Design the rear half of a hand-held pipette's handle, 3,000 a year, closing on the front half at the middle plane; positions are (right of the piston rod's axis, above the lower end), depths rearward from that plane. It seats 3 mm cross shafts for a pinion (−1.8, 53) and a lever (−7, 97.5), takes a 22.6 mm thumb wheel on a 3 mm sideways shaft at height 139.2 and a 3.4 × 9 mm knob stem at −11.8, keeps a lifter (−2.7 to 0.1) at least 1 mm in front of the plane, and guides a dosing rack whose gear teeth, 3 to 6.5 mm deep with tips at 4.6, are drawn left with 4 N. A 21 × 13.2 × 3 mm flange with a sprung side catch slides in from the right at height 2.3, the rack's foot stops at heights 6.9 and 43.4 with 25 N shared by both halves, and the outside is wiped with 70 % ethanol. The wheel spans 0.4 to 7.9, and the lever's 11 mm wide arm swings out on the right, from 15° above level to 27° below. The flange brings a 17.6 × 9.2 mm neck under it and the 6.5 mm piston rod through it. A 3 mm detent ball and its spring lie at height 147.2, and a 3 mm wide pawl spring at (−4.5, 90.5) must not slip rearward.

So many seats and guides at 3,000 a year call for one injection moulding, in ABS with 1.8 mm walls. The openings lie on the seam or face the pull, and the seam edges lean 3°, so core and cavity shut on each other without slides. Ethanol round the screws is still to be tested.

The two cross shafts sit in 3.1 mm holes. A rail 0.1 mm from the gear teeth's tips keeps the rack from leaning left over the first 23 mm of its 30.3 mm way down; after that the teeth are below the rail, and the rack is held between the pinion on its left and the shell's wall, 0.2 mm to its right. Two ribs reach 1 mm past the seam to keep the lifter in its guides.

The foot's upper stop is a 1.2 mm rib, 10.4 mm wide. Half the 25 N, about 4 mm from its root, gives 12.5 × 4 / (10.4 × 1.2² / 6) = 20 MPa, about half of what ABS bears.

The flange gets a groove 3.2 mm high, with a V notch for its catch. Four screws enter from behind. One round seat and one slot pointing at it take the front half's spigots, so shrinkage over the 57 mm between them does no harm.

The model, in build123d:

```python
"""Rear shell."""

from math import atan2, cos, degrees, radians, tan
from build123d import *

TOOTH = 1
STEPS = 30
OVERRUN = 0.3  # spare travel after the last step
STROKE = STEPS * TOOTH + OVERRUN  # the rated 1250 µl, and a priming press of up to 250 that goes back to the reservoir
WALL = 1.8
RIB = 1.2
EDGE_R = 1.5
PLAY = 0.2
DRAFT, OUTER_DRAFT = 0.5, 1
SHUT_OFF = 3  # degrees, on the edges of openings in a seam, where core and cavity shut on each other
BOSS_D = 5.4
SCREW_HOLE = 2.8
SCREW_SEAT = 6.7
SPIGOT_D, SPIGOT_H, REGISTER_D, REGISTER_SLOT = 3.5, 1, 3.55, 4.05
SHAFT_D = 3
SEAT_D = 3.1
SHAFT_L = {"Pinion": 14, "Lever": 14, "Wheel": 18}
HANDLE_H = 153
HANDLE_Y = 9
FLOOR = HANDLE_Y - WALL
RIGHT, HEAD_LEFT, GRIP_LEFT, SHOULDER_LEFT, SHOULDER = 10.2, -9.9, -17.5, -18.3, 101.2
TOE = [(RIGHT, 0), (15, 19.8), (RIGHT, 21.7)]
BULGE = [(RIGHT, 85.7), (13, 97), (RIGHT, 108.3)]
HOOK_R, HOOK_Z, HOOK_Y, GRIP_R = 11.8, 88.8, 6.5, 5
HOOK_X = GRIP_LEFT - HOOK_R
HOOK_UNDER = [(-17.3, 91.3), (HOOK_X, HOOK_Z + HOOK_R), (-40.7, 91.3)]
HOOK_OVER = [(-19.1, 100.5), (HOOK_X, 104), (-43.3, 92.2)]
HANDLE_SCREWS = [(-4.9, 68.5), (-11, 11.5), (10.9, 17.2), (-5.6, 122.5)]  # the first two register the halves
LIP = 2.3
LEDGE = (5.5, 6.9)
LEAD_IN = 0.7
CATCH_X = 3
CATCH_Y = 6.2
CATCH_H = 1.5
CATCH_FLANK = 55
MODULE = 0.8
TEETH = 18
PITCH_R = MODULE * TEETH / 2
PINION_X, PINION_Z, PINION_HUB, PINION_SEAT, GEAR_Y = -1.8, 53, 5.8, 8, (3, 6.5)
RATCHET_Y = -1
RACK_BACK = 8.2
FOOT_Z, FOOT_H, FOOT_HALF, FOOT_LIP = LEDGE[1] + STROKE, 6.2, 5.5, 1.8
STEM_X, STEM_Y, STEM_END = (-13.5, -10.1), 4.5, 17.5
LEVER_X = -7
LEVER_Z = 97.5
LEVER_ANGLE = 15
PAD_T = 4.4
ARM_Y = 5.5
HUB_R = 2.7
HUB_Y = 4.5
PAWL_T = 5
PAWL_GUIDE = 68.5
LEAF_W = 3
LEAF_AT = (-4.5, 90.5)
WHEEL_Z = 139.2
WHEEL_R = 11.3
HUB_STEP_R = 10.3
WHEEL_X = (0.4, 2.6, 7.9)
BALL_D = 3
BALL_TRACK = 8
LUG_R = (2.2, 5.2)
LIFTER_X = (-2.7, 0.1)
LIFTER_GUIDES = (117.2, 126.4)
COVER_Y = 10
NECK = (17.6, 9.2)
FLANGE = (21, 13.2)
ROD_D = 6.5
ROD_HEAD = 2
CUT, KEEP = Mode.SUBTRACT, Mode.INTERSECT
ON_BASE = (Align.CENTER, Align.CENTER, Align.MIN)


def outline(*corners, plane=Plane.XZ):
    """A sketch through corners (u, v) or (u, v, radius)."""
    with BuildSketch(plane) as sketch:
        with BuildLine():
            Polyline([c[:2] for c in corners], close=True)
        make_face()
        for u, v, radius in (c for c in corners if len(c) == 3):
            fillet(sketch.vertices().sort_by_distance((u, v))[0], radius)
    return sketch.sketch


def drafted(sketch, start, *ends, axis=Axis.Y, angle=DRAFT, blend=0, mode=Mode.ADD):
    """Extrudes a sketch along the axis from start to each end, narrowing by the draft; blend rounds the far edges."""
    for face in sketch.faces():
        solids = []
        for end in ends:
            root = Plane(axis.direction * start, z_dir=axis.direction * (end - start))
            solid = Solid.extrude(face.translate(root.origin), axis.direction * (end - start))
            if angle:
                solid = solid.draft(solid.faces().sort_by(axis)[1:-1], root, angle)
            if blend:
                solid = solid.fillet(blend, solid.faces().sort_by(Axis(root.origin, root.z_dir))[-1].edges())
            solids.append(solid)
        add(Part() + solids, mode=mode)


def block(x0, x1, z0, z1, *ys, **how):
    """A drafted rib or pocket along y."""
    drafted(outline((x0, z0), (x1, z0), (x1, z1), (x0, z1)), *ys, **how)


def boss(x, z, d, *ys, **how):
    """A drafted post or hole along y."""
    with BuildSketch(Plane.XZ) as sketch, Locations((x, z)):
        Circle(d / 2)
    drafted(sketch.sketch, *ys, **how)


def cross_pin(x0, x1, z, d, y=0, mode=Mode.ADD):
    """A cylinder along x."""
    with Locations(Plane((x0, y, z), z_dir=(1, 0, 0))):
        Cylinder(d / 2, x1 - x0, align=ON_BASE, mode=mode)


def oblong(x0, x1, width, z0, z1, mode=Mode.ADD):
    """An upright prism with round ends."""
    with BuildSketch(Plane.XY.offset(z0)) as sketch, Locations(((x0 + x1) / 2, 0)):
        SlotOverall(x1 - x0, width)
    extrude(sketch.sketch, z1 - z0, mode=mode)


def counterbores(places, side):
    for x, z in places if side > 0 else ():
        boss(x, z, 4.5, COVER_Y, SCREW_SEAT, mode=CUT)


def screw_bosses(places, side, floor):
    """Two of a front half's pilot bosses have spigots; the rear half takes one in a round seat, the other in a slot that points at it."""
    seat, slot = places[:2]
    for x, z in places:
        boss(x, z, BOSS_D, side * floor, 0)
        if side < 0:
            if (x, z) in (seat, slot):
                boss(x, z, SPIGOT_D, 0, SPIGOT_H, blend=0.3)
            boss(x, z, 1.75, SPIGOT_H, -floor, mode=CUT)
        else:
            boss(x, z, 6.2, floor, SCREW_SEAT - 1.4)
            boss(x, z, SCREW_HOLE, 0, floor, mode=CUT)
    if side > 0:
        with BuildSketch(Plane.XZ) as registers:
            with Locations(seat):
                Circle(REGISTER_D / 2)
            with Locations(slot):
                SlotOverall(REGISTER_SLOT, REGISTER_D, rotation=degrees(atan2(seat[1] - slot[1], seat[0] - slot[0])))
        drafted(registers.sketch, 0, SPIGOT_H + PLAY, mode=CUT)
    counterbores(places, side)


def catch_nose(side, z0, z1, play=0, mode=Mode.ADD):
    """The V-shaped nose of one of the flange's two catches, or its notch; they lie so that the flange also fits turned half round"""
    x, half = -side * CATCH_X, CATCH_H / tan(radians(CATCH_FLANK))
    base, point = side * (CATCH_Y + play), side * (CATCH_Y + CATCH_H + play)
    nose = outline((x - half, base), (x, point, 0.3), (x + half, base), plane=Plane.XY)
    drafted(nose, z0, z1, axis=Axis.Z, angle=0, mode=mode)


def handle_body(side, inset):
    """Half the handle's outer form, or with an inset the room inside it."""
    with BuildPart() as body:
        with BuildSketch(Plane.XZ) as profile:
            with BuildLine():
                Polyline(BULGE[2], (RIGHT, HANDLE_H), (HEAD_LEFT, HANDLE_H), (HEAD_LEFT, SHOULDER), (SHOULDER_LEFT, SHOULDER),
                         (SHOULDER_LEFT, 0), *TOE, BULGE[0])
                ThreePointArc(*BULGE)
            make_face()
            if inset:
                offset(amount=-inset, kind=Kind.INTERSECTION)
            heel, *corners = profile.vertices().sort_by_distance((SHOULDER_LEFT, 0))
            fillet([v for v in corners if v.distance_to((HEAD_LEFT, SHOULDER)) > 1], 1.2 if inset else 1.9)
            fillet(profile.vertices().sort_by_distance(heel)[0], 4.8 - inset)
        drafted(profile.sketch, 0, side * (HANDLE_Y - inset), angle=OUTER_DRAFT, blend=0.6 if inset else EDGE_R)
        add(finger_side(side, inset), mode=KEEP)
    return body.part


def finger_side(side, inset):
    """The broad rounding that runs up the grip and on under the hook."""
    with BuildPart() as form:
        with BuildSketch(Plane.XZ) as profile:
            with Locations((0, HANDLE_H / 2)):
                Rectangle(HANDLE_H, HANDLE_H + 40)
            with Locations((HOOK_X, 0)):
                SlotCenterToCenter(2 * HOOK_Z, 2 * (HOOK_R + inset), rotation=90, mode=CUT)
        drafted(profile.sketch, 0, side * (HANDLE_Y - inset + 0.05), angle=OUTER_DRAFT, blend=GRIP_R - inset)
    return form.part


def shell_blank(side):
    """Half the handle as a solid, with its hook; side -1 is the front."""
    with BuildPart() as half:
        with BuildSketch(Plane.XZ) as hook:
            with BuildLine():
                under, over = ThreePointArc(*HOOK_UNDER), ThreePointArc(*HOOK_OVER)
                Polyline(under @ 0, (STEM_X[0], HOOK_UNDER[0][1]), (STEM_X[0], HOOK_OVER[0][1]), over @ 0)
                Line(under @ 1, over @ 1)
            make_face()
            fillet(hook.vertices().sort_by(Axis.X)[:2], 1.15)
            fillet(hook.vertices().sort_by_distance(HOOK_OVER[0])[0], 3)
        drafted(hook.sketch, 0, side * HOOK_Y, angle=OUTER_DRAFT, blend=0.9)
        add(handle_body(side, 0))
        boss(RIGHT - 1.9, WHEEL_Z - 0.8, 6.4, 0, side * 5, blend=EDGE_R)  # blister over the wheel's shaft
        counterbores(HANDLE_SCREWS, side)
    return half.part


def shell_openings(side):
    """The openings in the handle's seam; each stands out past the wall and widens from its floor to the parting."""
    wall, rod_top = side * (FLANGE[1] / 2 + PLAY), LEDGE[1] + FOOT_LIP + ROD_HEAD + LEAD_IN
    with BuildPart() as ramp:  # eases a catch in
        drafted(outline((8.4, wall), (12, wall), (12, wall + side * 1.4), plane=Plane.XY), LIP, LEDGE[0], axis=Axis.Z, angle=0)
        block(0, 12, LIP + 0.1, LEDGE[0] - 0.1, wall, side * HANDLE_Y, angle=SHUT_OFF, mode=KEEP)
    with BuildPart() as openings:
        # Ways into the socket for neck and rod, and its mouth, flared for the flange
        oblong(-NECK[0] / 2 - 0.05, 30, NECK[1] + PLAY, -1, LIP + 1)
        oblong(-ROD_D / 2 - 0.3, 30, ROD_D + 0.6, LIP, rod_top + 1)
        block(-RIGHT, 14, -0.5, rod_top, side * (NECK[1] / 2 + PLAY), 0, angle=-SHUT_OFF, mode=KEEP)
        mouth = [(8.7, LIP + LEAD_IN), (12.7, LIP - 3 * LEAD_IN), (12.7, LEDGE[0] + 2 * LEAD_IN), (9.7, LEDGE[0] - LEAD_IN)]
        drafted(outline(*mouth), wall, 0, angle=-SHUT_OFF)
        add(ramp.part)
        # Way for the knob's stem, setting window, and lever slot, whose upper edge stops the lever
        block(STEM_X[0] - 0.15, STEM_X[1] + 0.1, SHOULDER - WALL - PLAY, SHOULDER, side * (STEM_Y + PLAY), 0, angle=-SHUT_OFF)
        block(RIGHT - 3, RIGHT + 1, WHEEL_Z + 6.5, WHEEL_Z + 11, 0, side * 2.3, angle=SHUT_OFF)
        top = [(x, LEVER_Z + (x - LEVER_X) * tan(radians(LEVER_ANGLE)) + PAD_T / cos(radians(LEVER_ANGLE))) for x in (14, 8)]
        drafted(outline((8, 88.2), (14, 85.7), *top), side * (ARM_Y + PLAY), 0, angle=-SHUT_OFF)
    return openings.part


def shell(side):
    """What both halves of the handle share."""
    floor, left, head = side * FLOOR, GRIP_LEFT + WALL - PLAY, HEAD_LEFT + WALL - PLAY
    with BuildPart() as half:
        add(shell_blank(side))
        add(handle_body(side, WALL), mode=CUT)
        boss(-19.2, 98.2, 1.5, 0, side * (HOOK_Y - WALL), mode=CUT)  # cores the hook's root

        # Socket lip and ledge, rail and stop for the rack's foot, stop for the wheel, guide ribs and bosses
        block(left, RIGHT, WALL - PLAY, LIP + PLAY, floor, 0)
        block(left, RIGHT, LEDGE[0] - PLAY, LEDGE[1], floor, 0)
        block(-FOOT_HALF - PLAY - RIB, -FOOT_HALF - PLAY, LEDGE[1] + 2, FOOT_Z + FOOT_H + PLAY, floor, side * 3)
        block(-FOOT_HALF - PLAY - RIB, 3.5, FOOT_Z + FOOT_H, FOOT_Z + FOOT_H + RIB, floor, 0)
        for z in (PINION_Z - RIB, 75):
            block(left, STEM_X[0] + 0.8, z, z + RIB, floor, 0)
        for z in LIFTER_GUIDES:
            block(head, 2, z, z + RIB, floor, 0)
        for x, z in ((-5.6, WHEEL_Z - 3.5), (-1.6, 127)):
            block(x, x + WALL, z, HANDLE_H - RIB, floor, 0)
        block(-2, 1, WHEEL_Z - 0.03, WHEEL_Z + LUG_R[1] + 0.3, 0, side * (LUG_R[1] + 0.3), mode=CUT)  # its floor stops the wheel's lug
        block(-3, 1.7, PAWL_GUIDE, PAWL_GUIDE + RIB, floor, side * (PAWL_T / 2 + PLAY))
        boss(LEVER_X, LEVER_Z, 2 * HUB_R + 1, 0, side * (HUB_Y + PLAY), mode=CUT)
        boss(LEVER_X, LEVER_Z, 5.6, floor, side * (HUB_Y + PLAY))
        boss(LEVER_X, LEVER_Z, SEAT_D, side * HUB_Y, floor, angle=0, mode=CUT)
        screw_bosses(HANDLE_SCREWS, side, FLOOR)

        # Ways for the racks, wheel shaft and detent
        block(STEM_X[0] - PLAY, HEAD_LEFT - 0.05, STEM_END, SHOULDER + 1, 0, side * (STEM_Y + PLAY), mode=CUT)
        block(0, RACK_BACK + PLAY, LEDGE[1] + 1, FOOT_Z, 0, side * (GEAR_Y[1] + PLAY), mode=CUT)
        cross_pin(HEAD_LEFT + WALL, HEAD_LEFT + WALL + SHAFT_L["Wheel"] + PLAY, WHEEL_Z, SHAFT_D, mode=CUT)
        cross_pin(HEAD_LEFT + WALL, 1, WHEEL_Z + BALL_TRACK, BALL_D + PLAY, mode=CUT)

        # Wheel windows
        for x0, x1, reach, radius in ((WHEEL_X[0], WHEEL_X[1], 7.6, HUB_STEP_R), (WHEEL_X[1], WHEEL_X[2], 8.3, WHEEL_R)):
            block(x0 - PLAY, x1 + PLAY, WHEEL_Z - reach, WHEEL_Z + reach, side * 6, side * HANDLE_Y, mode=CUT)
            cross_pin(x0 - PLAY, x1 + PLAY, WHEEL_Z, 2 * radius + 0.6, mode=CUT)

        # Socket, open to the side: a groove for the flange, with a notch for each catch
        back, wall = -FLANGE[0] / 2 - PLAY, side * (FLANGE[1] / 2 + PLAY)
        block(back, RIGHT, LIP, LEDGE[0], floor, wall)
        block(back, RIGHT + 1, LIP, LEDGE[0], 0, wall, mode=CUT)
        catch_nose(side, LIP + 0.1, LEDGE[0] - 0.1, play=0.05, mode=CUT)
        add(shell_openings(side), mode=CUT)
    return half.part


with BuildPart() as part:
    add(shell(1))
    # Pinion seat, rails behind and beside the dosing rack, and keepers over pawl spring and lifter
    boss(PINION_X, PINION_Z, PINION_HUB, FLOOR, GEAR_Y[1] + PLAY)
    boss(PINION_X, PINION_Z, SEAT_D, GEAR_Y[1], PINION_SEAT, angle=0, mode=CUT)
    block(6.2, RIGHT - RIB, 24, 84, FLOOR, GEAR_Y[1] + PLAY)
    rail = PINION_X + PITCH_R - MODULE - 0.1
    drafted(outline((rail - 1.5, 62), (rail - 0.7, 62), (rail, 64), (rail, 71), (rail - 1.5, 71)), FLOOR, GEAR_Y[0] + 0.5)
    block(LEAF_AT[0] - 2.5, LEAF_AT[0] + 2.5, LEAF_AT[1] - RIB / 2, LEAF_AT[1] + RIB / 2, FLOOR, LEAF_W / 2 + 0.1)
    for z in LIFTER_GUIDES:
        block(*LIFTER_X, z, z + RIB, FLOOR, RATCHET_Y)

result = part.part
```
